Between a truck's low chassis wall and its deck, each side needs a closing panel that also carries the deck's edge. Heights are from the floor, widths from the centreline. The chassis wall below is 6 mm thick, with its outer face at 408 mm and its top at 315 mm. The deck's underside lies at 862 mm and its edge at 358 mm; two M6 screws hold it at 342 mm, 36 mm apart and centred along the panel. A cross wall that meets the panel inside has its side edge at 402 mm and a 44 mm sloped upper corner. Lengthwise there is room for 280 mm, behind a removable front cover. Electronics and a fan inside reach out to 387 mm, the hydraulic power pack's foot to 392 mm and one cable to 398.5 mm. The deck bears a sensor tower, about 20 kg a side. The yearly need is 600.

Wall, slope and deck support can be one bent sheet, so I fold 4 mm S235 rather than weld an angle to a flat panel. The blank is laser-cut with its two screw holes in it.

The outer face stands at 406 mm, so the panel's lower edge rests wholly on the 6 mm chassis wall and leaves a 2 mm step for the weld. The inner face is then at 402 mm, against the cross wall, 15 mm clear of the fan, 10 mm clear of the power pack and 3.5 mm clear of the cable. At 818 mm the sheet turns in at 45° to follow the cross wall's corner, and at 862 mm it turns level as a lip that reaches in to 326 mm. The deck overlaps this lip by 32 mm.

The panel is 278 mm long. Its 6.6 mm holes lie 18 mm either side of the middle, so the same part, turned round, fits left and right.

The model, in build123d:

```python
"""Side panel."""

import math
from build123d import *

UP = (0, 0, 1)
DOWN = (0, 0, -1)
SIDES = (-1, 1)
ON_FOOT = (Align.CENTER, Align.CENTER, Align.MIN)
CLEAR = {3: 3.4, 4: 4.5, 5: 5.5, 6: 6.6, 8: 9, 10: 11, 12: 13.5, 16: 17.5}  # ISO 273, medium
SKIRT_TOP = 315
PANEL_T, PANEL_HALF, PANEL_FRONT, PANEL_SHOULDER, PANEL_LIP = 4, 406, 172, 44, 326
DECK_Z = 862
MAST_Y = 400
RAIL_D = 100
MAST_BACK = MAST_Y + RAIL_D / 2


def facing(point, way):
    return Location(Plane(point, z_dir=way))


def boss(d, length, points=((0, 0, 0),), way=UP, mode=Mode.ADD):
    with Locations(*[facing(p, way) for p in points]):
        Cylinder(d / 2, length, align=ON_FOOT, mode=mode)


def bore(d, depth, points=((0, 0, 0),), way=UP):
    boss(d, depth, points, way, Mode.SUBTRACT)


def outline(points, radii=0):
    """A polygon with a radius at each corner."""
    with BuildSketch() as shape:
        Polygon(*points, align=None)
        for p, r in zip(points, radii if isinstance(radii, list) else [radii] * len(points)):
            if r:
                fillet(shape.vertices().sort_by_distance((*p, 0))[0], r)
    return shape.sketch


def beside(points, radii, gap):
    """The open line that runs gap to the left of another, and its radii."""
    ways = [(Vector(b) - Vector(a)).normalized() for a, b in zip(points, points[1:])]
    turns = list(zip(ways[:1] + ways, ways + ways[-1:]))
    moved = [Vector(p) + Vector(0, 0, 1).cross(a + b) * (gap / (1 + a.dot(b))) for p, (a, b) in zip(points, turns)]
    return [(p.X, p.Y) for p in moved], [r and r - math.copysign(1, a.cross(b).Z) * gap for r, (a, b) in zip(radii, turns)]


def folded(points, radii, t):
    """The section of a bent sheet: one face follows the points, the metal lies to their left."""
    inner, inner_radii = beside(points, radii, t)
    return outline(points + inner[::-1], radii + inner_radii[::-1])


DECK_HOLES = [(s * 342, (PANEL_FRONT + MAST_BACK) / 2 + y) for s in SIDES for y in (-18, 18)]

length = MAST_BACK - PANEL_FRONT
with BuildPart() as panel:
    with BuildSketch(Plane.XZ):
        add(folded([(PANEL_HALF, SKIRT_TOP), (PANEL_HALF, DECK_Z - PANEL_SHOULDER), (PANEL_HALF - PANEL_SHOULDER, DECK_Z), (PANEL_LIP, DECK_Z)], [0, 9, 9, 0], PANEL_T))
    extrude(amount=length / 2, both=True)
    bore(CLEAR[6], PANEL_T, [(x, y - PANEL_FRONT - length / 2, DECK_Z) for x, y in DECK_HOLES if x > 0], DOWN)

result = panel.part
```
